Wind must not open the tipping roof of a mower's garage. Two hand latches under the roof, one at each side, hold it to the column behind; design one that serves both sides.

Its pivot is a 7.8 mm round pin. Below a wave washer (16 mm outside, 20 N) 3 mm of the pin is left for the latch, then a 12 mm washer and a 3.9 mm screw close it. Call the latch's top face there zero.

The column has an upright rib, from 13 mm below zero upward. Its rear face lies square across a line that runs from the pivot back and 15° inward, 59.9 mm along it, and it begins 2.25 mm to the outer side of that line. The latch swings 12° inward to come free. The roof's edge hangs 12 mm below zero, 20 mm outboard, and fingers must find the latch from beneath it.

A gust that lifts the roof with 20 N, 350 mm ahead of its hinge, pulls each latch forward 42 mm below that hinge. Sun and rain.

The gust pulls each latch with 20 × 350 / (42 × 2) = 83 N. It bears 5.6 mm outside the line from pivot to hook, so it tries to turn the latch open with 0.47 N m. Friction on the rib, 60 mm from the pivot, holds it from a coefficient of 0.1 up. The wave washer keeps the idle latch where it is set.

The hook starts 60.3 mm from the pivot, 0.4 mm behind the column's rib, and is 18 mm wide. Shut, it overlaps the rib by 6.75 mm. A swing of 12° moves it about 13 mm, so it comes clear by some 6 mm. Hook and arm are symmetrical, and one mould serves both sides.

An upright web 4 to 5.2 mm thick joins hook and hub. The hub turns on the pin through a 3 mm floor with an 8.2 mm hole, and is hollow below to take washer and screw. A finger lever on the other side reaches down to 42 mm, 30 mm below the roof's edge.

ASA stands the sun. Hub, lever and hook are cored from below to keep the walls thin.

CAD program (CadQuery, mm):

```python
"""Roof latch. A lever under the roof, whose hook lies behind a rib of the column against the wind; a wave washer keeps it where it is set. Its origin is the top of its hub."""

import math
import cadquery as cq

WALL, DRAFT = 3.0, 1.5
LATCH_HOOK = (60.3, 66.5, 9)


def tan(degrees):
    return math.tan(math.radians(degrees))


def taper(x0, x1, y0, y1, z0, z1, draft=DRAFT):
    """The rectangle raised from z0 to z1, narrowing by the draft."""
    centre = ((x0 + x1) / 2, (y0 + y1) / 2, z0)
    return cq.Workplane("XY", origin=centre).rect(x1 - x0, y1 - y0).extrude(z1 - z0, taper=draft)


def profile(corners):
    """A plate 18 wide through corners (x, z, radius), as seen from the right."""
    plate = cq.Workplane("XZ").workplane(offset=-9).polyline([c[:2] for c in corners]).close().extrude(18)
    for x, z, r in [c for c in corners if len(c) > 2]:
        plate = plate.edges(cq.selectors.NearestToPointSelector((x, 0, z))).fillet(r)
    return plate


LATCH_PIVOT = 7.8

near, far, half = LATCH_HOOK
lever = [(-4, -20), (-4, -42), (-12, -42), (-34, -36, 6), (-52, -41, 3), (-62, -37), (-57, -27, 6), (-20, -20)]
hollow = [(-10.6, -45), (-11, -22.8), (-20, -22.8), (-55, -29.4), (-58.6, -36.5), (-59, -45)]
blade = [(7, 0), (near + 2, 0), (near + 2, -12), (near - 6, -12), (16, -16, 4), (13, -42), (7, -42)]

hub = cq.Workplane(obj=cq.Solid.makeCone(9, 9 + 42 * tan(DRAFT), 42, cq.Vector(0, 0, 0), cq.Vector(0, 0, -1)))
part = hub
for side, wide in ((lever, 7), (blade, 2.6)):
    part = part.union(profile(side).intersect(taper(-70, 70, -wide, wide, -43, 1, draft=0.8)))
part = part.union(taper(near, far, -half, half, -12, 0, draft=0.6))

depth = 42 - WALL
bore = cq.Workplane(obj=cq.Solid.makeCone(7.7, 7.7 - depth * tan(DRAFT), depth, cq.Vector(0, 0, -42), cq.Vector(0, 0, 1)))
bore = bore.faces(">Z").edges().fillet(0.6)
pocket = profile(hollow).intersect(taper(-70, 0, -4.6, 4.6, -45, -20, draft=1))
pocket = pocket.edges("not(<Z)").fillet(1.2)
pivot = cq.Workplane("XY").circle((LATCH_PIVOT + 0.4) / 2).extrude(-4)

part = part.cut(bore).cut(pocket).cut(pivot)
part = part.cut(taper(near + 2.1, far - 2, 2 - half, half - 2, -12, -3, draft=1))

result = part
```
